A bar in a window lock carries up to 952 N from a drive hook to a shootbolt coupling and turns a small reversing wheel on the way, sliding 16.5 mm outward. From the spindle axis along the sash, the hook (4 mm long, 4.8 mm wide) stands at 11 mm; the wheel's axis is at 64.5 mm, 2.4 mm in front of the bar's face, with four teeth 4.4 mm wide at 4.71 mm pitch, 2.41 mm thick at 3 mm radius and 4.35 mm in tip radius; a fixed 4 mm screw crosses at 94 mm; and the coupling's two 3 mm studs, to be riveted, stand at 155.25 and 164.25 mm, in a groove 9.4 mm wide that takes the bar's end. The channel is 10 mm wide and 2.2 mm deep for the bar, and the lock is made 300,000 times a year.

The bar is a flat strip with holes, so a progressive die makes it from 2 mm S355 steel. It is then tumbled and zinc plated. It is 9.6 mm wide and runs from 6.5 to 169 mm; from 135.5 mm on it is only 9 mm wide, so that it enters the coupling's groove.

Five windows, 2.71 by 5.2 mm, form the ladder for the wheel and cover more than the stroke. The rungs between them are 2 mm wide, as wide as the strip is thick, so that they can be pierced. Spread along a rung, 952 N gives 952 × 5.2 / 12 / 1.33 = 310 MPa. On the 4.4 mm that a tooth covers it gives about 355, right at yield, so this needs a test. Piercing from the wheel's side rounds the edges that the teeth meet.

A 4.6 mm wide slot clears the fixed screw, with 1.1 mm to spare at each end of the travel. The stud holes are 3.2 mm, which riveting fills. Between the screw's slot and the stud holes lies a 39 mm slot, widened at one point by an eye.

The model, in CadQuery:

```python
"""Main bar."""

from math import pi, radians
import cadquery as cq

PLATE_L = 338
FIXING_X = 94
FIXING_D = 4.6
TURN = 90
ARM_Y = 12
WALL = 1
PLAY = 0.1
OVERRUN = 0.8  # left beyond the stroke, so that the fixed screw never stops the bar
BAR_T = 2  # no thicker than a rung is wide, so that the ladders can be pierced
BAR_W, BAR_CORNER = 9.6, 1.3
BAR_END, END_X, END_W = PLATE_L / 2, 135.5, 9
BAR_SLOT_X, BAR_SLOT_L, BAR_SLOT_W, EYE_X, EYE_D = 123.5, 39, 4, 121.5, 4.6
MAIN_X = 6.5
BACK_Y = ARM_Y - WALL - PLAY - BAR_T / 2  # middle plane of the bar, back from the lock's face
FOLLOWER_MODULE = 1.75
FOLLOWER_COUNT = 12
FOLLOWER_R = FOLLOWER_MODULE * FOLLOWER_COUNT / 2
STROKE = FOLLOWER_R * radians(TURN)
HOOK_X = 11
DOG_L = 4
DOG_WINDOW_L = DOG_L + PLAY
WHEEL_X = 64.5
MODULE = 1.5
PITCH = pi * MODULE
WINDOWS, WINDOW_L, WINDOW_W, WINDOW_R, DIE_ROLL = 5, PITCH - BAR_T, 5.2, 0.2, 0.3
PHASE = 1  # the first window stands past the wheel's axis, so that the stroke does not end on a change of tooth
BACK_WINDOWS = [WHEEL_X + PHASE - k * PITCH for k in range(WINDOWS)]
COUPLING_L = 18.5
COUPLING_X = BAR_END - COUPLING_L / 2
STUD_X = 4.5
STUD_HOLE = 3.2
SIDES = (-1, 1)


def windows(places, length):
    """Cutters for windows with rounded corners."""
    return (
        cq.Workplane("XZ")
        .pushPoints([(x, 0) for x in places])
        .rect(length, WINDOW_W)
        .extrude(-ARM_Y)
        .edges("|Y")
        .fillet(WINDOW_R)
    )


# A flat strip with rounded corners
bar = (
    cq.Workplane("XY", origin=((MAIN_X + BAR_END) / 2, BACK_Y, 0))
    .box(BAR_END - MAIN_X, BAR_T, BAR_W)
    .edges("|Y")
    .fillet(BAR_CORNER)
)

# Windows for a reversing wheel; the strip is pierced from the wheel's side, which rounds the rungs there
bar = bar.cut(windows(BACK_WINDOWS, WINDOW_L))
rims = [edge for wire in bar.faces("<Y").val().innerWires() for edge in wire.Edges()]
bar = bar.newObject(rims).fillet(DIE_ROLL)

fixing_slot = (  # passes the fixing screw
    cq.Workplane("XZ")
    .moveTo(FIXING_X - STROKE / 2, 0)
    .slot2D(STROKE + 2 * OVERRUN + FIXING_D, FIXING_D)
    .extrude(-ARM_Y)
)
bar_slot = cq.Workplane("XZ").moveTo(BAR_SLOT_X, 0).slot2D(BAR_SLOT_L, BAR_SLOT_W).extrude(-ARM_Y)
eye = cq.Workplane("XZ").moveTo(EYE_X, 0).circle(EYE_D / 2).extrude(-ARM_Y)
studs = (
    cq.Workplane("XZ")
    .pushPoints([(COUPLING_X + side * STUD_X, 0) for side in SIDES])
    .circle(STUD_HOLE / 2)
    .extrude(-ARM_Y)
)
end = (  # the end is a little narrower
    cq.Workplane("XZ")
    .pushPoints([(BAR_END, side * BAR_W / 2) for side in SIDES])
    .rect(2 * (BAR_END - END_X), BAR_W - END_W)
    .extrude(-ARM_Y)
)
bar = bar.cut(fixing_slot).cut(bar_slot).cut(eye).cut(studs).cut(end)

result = bar.cut(windows([HOOK_X], DOG_WINDOW_L))
```
